- Removable lid over a servomotor's encoder chamber; taken off for service.
- Datum: the chamber's rear face, shaft axis in the middle.
- Chamber: bore 133 H7, 6.5 deep, with a lead-in. The face round it is a cross, 141 across and 105 over the arms.
- Threads: four M4 at radius 71 on the diagonals.
- Inside, the encoder's end stands 5 mm below the face.
- Behind, the first obstacle is 11 mm away. Cooling air blows over the outside.
- The joint must hold IP65 with an O-ring of 130 x 1.5.
- Load: handling only.
- Needed: 2,000 a year.

The lid has to centre itself, seal and stay clear of the encoder. It is die-cast in A380, with the register, seat and O-ring groove turned and four 4.5 mm holes drilled in a jig.

The plate is 3 mm thick and follows the chamber's cross, with a 1 mm bevel round its rear edge. A register of 132.92 mm reaches 6 mm into the bore. Its groove is 130.7 across, which leaves 1.15 mm for the 1.5 mm cord: 23% squeeze, made radially, so the seal does not depend on how hard the screws are pulled.

A solid register would run 1 mm into the encoder. It is therefore hollowed to 127 mm right up to the plate, which leaves the full 5 mm free and still about 2 mm of metal under the groove. The hollow has 3° of draft and a 1.5 mm root radius for the die.

The part in FreeCAD (millimetres):

```python
"""Rear cover."""

import math
import FreeCAD as App
import Part
from FreeCAD import Vector

FRAME = 142
RIB_DRAFT = 3
CAST_R = 1.5
REGISTER_D = 133
REGISTER_PLAY = 0.08
REGISTER_L = 6
REGISTER_ID = 127
GLAND_D = 130.7
GLAND_W = 2
GLAND_FROM = 1.5
ORING_LEAD, ORING_LEAD_L = 0.5, 1.2
CLEAR = {3: 3.4, 4: 4.5, 5: 5.5, 6: 6.6}
SHIELD_L = 39
SHIELD_DRAFT = 0.75
SHIELD_ARM, SHIELD_BEVEL, SHIELD_FILL = 106, 3.5, 1.5
COVER_T = 3
COVER_SCREW_PCD = 142
COVER_BEVEL = 1


def polar(r, angle):
    return r * math.cos(math.radians(angle)), r * math.sin(math.radians(angle))


def turned_by(point, angle):
    x, y = point
    c, s = polar(1, angle)
    return x * c - y * s, x * s + y * c


def circle_of(pcd, first, count=4):
    return [polar(pcd / 2, first + 360 * k / count) for k in range(count)]


def cross_outline(across, arm, bevel, fill):
    """The frame's cross: four arms with bevelled edges and filled inner corners."""
    a, b = across / 2, arm / 2
    corner = [(a, b - bevel), (a - bevel, b), (b + fill, b), (b, b + fill), (b, a - bevel), (b - bevel, a)]
    return [turned_by(p, 90 * k) for k in range(4) for p in corner]


def half_section(points):
    """The face of a turned shape, from (radius, z) corners."""
    corners = [Vector(x, 0, z) for x, z in points]
    return Part.Face(Part.makePolygon(corners + corners[:1]))


def register_profile(seat, way):
    """A register with its O-ring groove and lead-in, standing on z = seat toward way."""
    r, groove = (REGISTER_D - REGISTER_PLAY) / 2, GLAND_D / 2
    steps = [(r, 0), (r, GLAND_FROM), (groove, GLAND_FROM), (groove, GLAND_FROM + GLAND_W), (r, GLAND_FROM + GLAND_W),
             (r, REGISTER_L - ORING_LEAD_L), (r - ORING_LEAD, REGISTER_L), (0, REGISTER_L), (0, 0)]
    return [(x, seat + way * z) for x, z in steps]


COVER_SCREWS = circle_of(COVER_SCREW_PCD, 45)


def tapered_core(radius, mouth, floor, draft, fillet):
    """A round core that narrows from its mouth up to its rounded floor."""
    height = floor - mouth
    core = Part.makeCone(radius, radius - height * math.tan(math.radians(draft)), height, Vector(0, 0, mouth))
    return core.makeFillet(fillet, [e for e in core.Edges if e.CenterOfMass.z > floor - 0.01])


def shield_outline(z):
    """The rear section's cross, which its draft narrows toward the cover."""
    lean = 2 * z * math.tan(math.radians(SHIELD_DRAFT))
    return cross_outline(FRAME - lean, SHIELD_ARM - lean, SHIELD_BEVEL, SHIELD_FILL)


def tapered_plate(outline, levels):
    """A plate on a counterclockwise outline, drawn in by (inset, z) levels, with conical inner corners."""
    corners = [Vector(x, y, 0) for x, y in outline]
    count = len(corners)
    up = Vector(0, 0, 1)
    # inward normal of the side that starts at each corner
    normals = [up.cross(corners[(k + 1) % count] - corners[k]).normalize() for k in range(count)]

    def is_inner(k):
        return normals[k - 1].cross(normals[k]).z < 0

    def ends(k, inset, z):
        """Where the side before corner k ends and the side after it starts."""
        before, after = normals[k - 1], normals[k]
        point = corners[k] + Vector(0, 0, z)
        if is_inner(k):
            return point + before * inset, point + after * inset
        mitre = point + (before + after) * (inset / (1 + before.dot(after)))
        return mitre, mitre

    # bottom
    faces = [Part.Face(Part.makePolygon(corners + corners[:1]))]

    # sides
    for low, high in zip(levels, levels[1:]):
        for k in range(count):
            following = (k + 1) % count
            a, b = ends(k, *low)[1], ends(following, *low)[0]
            c, d = ends(following, *high)[0], ends(k, *high)[1]
            faces.append(Part.Face(Part.makePolygon([a, b, c, d, a])))
            if is_inner(k):
                angle = math.degrees(normals[k - 1].getAngle(normals[k]))
                faces.append(Part.LineSegment(a, d).toShape().revolve(corners[k], up, angle))

    # top
    inset, z = levels[-1]
    rim = []
    for k in range(count):
        end, start = ends(k, inset, z)
        if is_inner(k):
            middle = (normals[k - 1] + normals[k]).normalize()
            rim.append(Part.Arc(end, corners[k] + Vector(0, 0, z) + middle * inset, start).toShape())
        rim.append(Part.LineSegment(start, ends((k + 1) % count, inset, z)[0]).toShape())
    faces.append(Part.Face(Part.Wire(rim)))

    shell = Part.makeCompound(faces)
    shell.sewShape()
    return Part.makeSolid(shell)


# the bevel is measured along the drafted side and along the top
draft = math.radians(RIB_DRAFT)
bevel_from = COVER_T - COVER_BEVEL * math.cos(draft)
cover = tapered_plate(shield_outline(SHIELD_L), [
    (0, 0),
    (bevel_from * math.tan(draft), bevel_from),
    (COVER_T * math.tan(draft) + COVER_BEVEL, COVER_T),
])
cover = cover.fuse(half_section(register_profile(0, -1)).revolve(Vector(0, 0, 0), Vector(0, 0, 1), 360))
cover = cover.cut(tapered_core(REGISTER_ID / 2, -REGISTER_L, 0, RIB_DRAFT, CAST_R))
for x, y in COVER_SCREWS:
    cover = cover.cut(Part.makeCylinder(CLEAR[4] / 2, COVER_T + 2, Vector(x, y, -1)))

result = cover
Part.show(result)
```
